- 2,000 a year, four per valve.
- Each holds one side roller on the carriage of a hand-operated vacuum gate valve. The rollers guide the carriage between the case's sides.
- Datum: the top face of the carriage's ear, which the pin stands square to.
- Ear: stainless, 5.05 mm thick, with a 3.98 mm reamed through hole. The gate can lie against its underside, so nothing may stand out there.
- On the ear: a shim 4 x 6 x 0.5 mm, then a ball bearing 4 x 13 x 5 mm. The inner ring is 7 mm across and must be held against the shim; the outer ring must turn freely.
- Room above the ear: 7.9 mm, up to the case wall.
- Load: 410 N sideways at the bearing's mid-width, if the carriage jams near its open end and the user stops at 0.7 N m as instructed. A 2 N m hand would give 1.2 kN.
- 1e-10 mbar, 200 °C bakeout, no lubricant or trapped gas.

A headed pin pressed into the ear holds shim and bearing with no further fastener. It is turned from 17-4PH bar in condition H1025 and cleaned for vacuum. It needs no silver, because nothing turns on it: the bearing's balls take the motion.

The shank is 4 mm, 0.02 mm over its hole. The 6 mm head bears on the 7 mm inner ring and stays off the outer one. It is 0.6 mm thick and ends 6.1 mm above the ear, inside the 7.9 mm allowed. Below the ear's face the shank is 4.8 mm long, which uses nearly the whole hole yet ends 0.25 mm short of the gate's side. The chamfered tip leads it in.

Bending decides the strength. The load acts 3 mm from the ear, so 410 N gives 410 x 3/6.28 = 196 MPa, about what annealed 304 bears. But an instruction doesn't stop a firm hand, and at 1.2 kN the stress is 1200 x 3/6.28 = 573 MPa, 2.8 times the 205 MPa at which annealed 304 yields: a pin of that steel would bend. The bearing's bore rules out a thicker shank, so the pin is of 17-4PH in condition H1025, which yields at about 1000 MPa, 1.7 times the stress. This steel grows less with heat than the ear, but over the bakeout's rise of 180 °C that takes only 4 x 180 x 0.000006 = 0.004 mm from the press fit's 0.02 mm. The torque limit on a jammed carriage still matters, as the bearing and the ear carry the same load.

The model, in build123d:

```python
"""Roller pin."""

from build123d import *

BREAK = 0.3
ROLLER_BORE = 4  # so thin a shank needs 17-4PH, condition H1025, to bear a firm hand
ROLLER_W = 5
ROLLER_PIN_L = 4.8
SHIM_T, AXLE_HEAD_T, HEAD_RIM = 0.5, 0.6, 1  # head and shim clamp the inner ring


def section(*steps):
    """A turned half section from (diameter, height, corner)."""
    return [(d / 2, *rest) for d, *rest in steps]


def axle(d, width, length):
    """A headed pin for a bearing of that bore and width."""
    head, top = d + 2 * HEAD_RIM, SHIM_T + width
    return section((0, -length), (d, -length, -BREAK), (d, top), (head, top), (head, top + AXLE_HEAD_T), (0, top + AXLE_HEAD_T))


ROLLER_PIN_SECTION = axle(ROLLER_BORE, ROLLER_W, ROLLER_PIN_L)


def outline(corners):
    with BuildSketch() as sketch:
        with BuildLine():
            Polyline([c[:2] for c in corners], close=True)
        make_face()
        for x, y, size in (c for c in corners if any(c[2:])):
            corner = sketch.vertices().sort_by_distance((x, y, 0))[0]
            (fillet if size > 0 else chamfer)(corner, abs(size))
    return sketch.sketch


half_section = ROLLER_PIN_SECTION

with BuildPart() as piece:
    with BuildSketch(Plane.XZ):
        add(outline(half_section))
    revolve(axis=Axis.Z)

result = piece.part
```
